A robot's tool flange is a square plate on a thin neck. Its cover has to come off while the flange stays bolted to the wrist. This part covers the half on +y; an equal one covers the other half. Heights run along the tool axis.

- Plate: 61.9 mm square, corners R10, from 26 to 33
- Neck: 24 mm across, from 4.5 to 26; it turns with the plate and the cover
- M2 threads in the plate's sides at x = ±30.95, y = 7, height 30
- Tool face at 36: tools bolt on here, so nothing may reach it
- The wrist, which does not turn with the flange, ends at 4

People work next to the arm, so edges that face back along it should be well rounded. Forty pieces a year.

A half shell can be drawn off sideways past the neck, so the tool flange keeps its place on the wrist.

I mill it hollow from 6061-T6 plate; one program makes both halves. Together they are 66 mm square, with 2 mm walls round the plate. A step inside rests against the plate's rear face at height 26 and sets the cover's position. One countersunk M2 screw on each side holds it; the head is 1.24 mm deep, so it sinks fully into the wall.

The rear edge is rounded with R10. The floor is 2.5 mm thick and has a 24.3 mm opening round the neck.

The rim ends at 35, 1 mm behind the tool face, so a flat tool seats on the flange and not on the cover. Each half stops 0.1 mm short of the middle, which leaves a 0.2 mm seam.

CAD program (FreeCAD, mm):

```python
"""Flange cover. The half on +y; the seam runs between the pairs of screws."""

import FreeCAD as App
import Part
from FreeCAD import Vector

CLEAR = {1.6: 1.8, 2: 2.4, 2.5: 2.9, 3: 3.4, 4: 4.5, 5: 5.5, 6: 6.6}
SUNK = 2.24  # ISO 10642 head, in diameters
SEAM = 0.2  # between half shells
NECK_D, FLANGE_SIDE, FLANGE_CORNER, FLANGE_EDGE = 24, 66, 12, 10
FLANGE_BACK, FLANGE_FACE, FLANGE_SCREW_AT, FLANGE_SCREWS = 16, 36, 30, 7
FLANGE_WALL = 2
FLANGE_PLATE = (26, 33)


def layer(side, radius, low, high):
    box = Part.makeBox(side, side, high - low, Vector(-side / 2, -side / 2, low))
    upright = [e for e in box.Edges if abs(e.CenterOfMass.z - (low + high) / 2) < 1e-3]
    return box.makeFillet(radius, upright)


def drilled(shape, spots, d, depth):
    """Each spot is a point and the way out of the face."""
    for point, way in spots:
        shape = shape.cut(Part.makeCylinder(d / 2, depth, point - way * depth, way))
    return shape


def countersunk(shape, spots, m, through):
    shape = drilled(shape, spots, CLEAR[m], through)
    depth = (SUNK - 1) * m / 2
    for point, way in spots:
        shape = shape.cut(Part.makeCone(m / 2, SUNK * m / 2, depth, point - way * depth, way))
    return shape


def flange_spots(half):
    return [(Vector(s * half, FLANGE_SCREWS, FLANGE_SCREW_AT), Vector(s, 0, 0)) for s in (-1, 1)]


inner, rim = FLANGE_SIDE - 2 * FLANGE_WALL, FLANGE_FACE - 1
cover = layer(FLANGE_SIDE, FLANGE_CORNER, FLANGE_BACK, rim)
cover = cover.makeFillet(FLANGE_EDGE, [e for e in cover.Edges if e.CenterOfMass.z < FLANGE_BACK + 1e-3])
cover = cover.cut(layer(inner, FLANGE_CORNER - FLANGE_WALL, FLANGE_PLATE[0], rim))
cover = cover.cut(layer(inner - 9, 7, FLANGE_BACK + 2.5, rim))
cover = drilled(cover, [(Vector(0, 0, rim), Vector(0, 0, 1))], NECK_D + 0.3, rim - FLANGE_BACK)
other_half = Part.makeBox(
    2 * FLANGE_SIDE, FLANGE_SIDE, FLANGE_FACE, Vector(-FLANGE_SIDE, SEAM / 2 - FLANGE_SIDE, 0)
)
cover = cover.cut(other_half)
cover = countersunk(cover, flange_spots(FLANGE_SIDE / 2), 2, FLANGE_WALL)

result = cover.removeSplitter()
Part.show(result)
```
